At each corner of a travelling bridge, an upright carries two track rollers that grip a 16 mm runway flange from above and below. It is welded onto a beam 120 mm wide; from the beam's top, the carrying roller's axis is 85 mm up and the keeper's 25.5 mm, both on the beam's centre line. The rollers have eccentric collars, 24 mm across and 18 long above, 20 across and 12 long below, which turn for adjustment and are locked by M20 and M16 nuts on the far side. The carrying roller pulls with up to 13 kN, 13 mm in front of the upright. Two 15 mm ribs brace its back at 38 mm each side of the middle, and a 20 mm lug for a side roller joins one edge at heights of 64 to 84 mm. Make 160 a year.

The collars settle the thickness. A nut must clamp the upright and not the end of the collar, so the plate has to be thicker than 18 mm; I take 20 mm S355.

The plate is 120 mm wide, like the beam, and 112 high, which leaves 15 mm of steel above the upper hole. The load's lever to the middle of the plate is 13 + 10 = 23 mm. At the keeper's hole, 100 mm of width remains, so bending is 13,000 × 23/(100 × 20²/6) = 45 MPa and the pull adds 6.5. That is without any help from the ribs.

Laser cutting gives the outline, with 3 mm corners. Both holes are reamed only after welding, 24 and 20 mm, because weld shrinkage would spoil their distance, and the eccentrics should be left to take up play and wear.

The model, in OpenSCAD:

```openscad
// Hanger, the upright of the brief, drawn lying flat: y is the height above the beam's top, x runs across the beam from its centre line, and z goes from the rollers' face to the nuts' face.

$fn = 96;
eps = 0.01;

SKIM = 2;  // what is milled off a seat after welding
BEAM = 120;
BEAM_BOTTOM = 122;
RUNWAY_BOTTOM = 285;
RUNWAY_FLANGE = [220 - SKIM, 20 - SKIM];
KEEPER_PRELOAD = 0.03;
HANGER = [120, 112, 20];
CORNER_RADIUS = 3;
ROLLER_TREAD = 52;
ROLLER_COLLAR = 24;
KEEPER_TREAD = 35;
KEEPER_COLLAR = 20;

BEAM_TOP = BEAM_BOTTOM + BEAM;
TREAD_HEIGHT = RUNWAY_FLANGE[1] - SKIM;
ROLLER_HEIGHT = RUNWAY_BOTTOM + TREAD_HEIGHT + ROLLER_TREAD / 2;
KEEPER_HEIGHT = RUNWAY_BOTTOM - KEEPER_TREAD / 2 + KEEPER_PRELOAD;

module oblong(x0, x1, y0, y1, radius) {
    offset(r = radius)
        offset(delta = -radius)
            translate([x0, y0])
                square([x1 - x0, y1 - y0]);
}

module reamed(d, depth) {
    translate([0, 0, -eps])
        cylinder(d = d, h = depth + 2 * eps);
}

difference() {
    linear_extrude(HANGER[2])
        oblong(-HANGER[0] / 2, HANGER[0] / 2, 0, HANGER[1], CORNER_RADIUS);

    translate([0, ROLLER_HEIGHT - BEAM_TOP, 0])
        reamed(ROLLER_COLLAR, HANGER[2]);
    translate([0, KEEPER_HEIGHT - BEAM_TOP, 0])
        reamed(KEEPER_COLLAR, HANGER[2]);
}
```
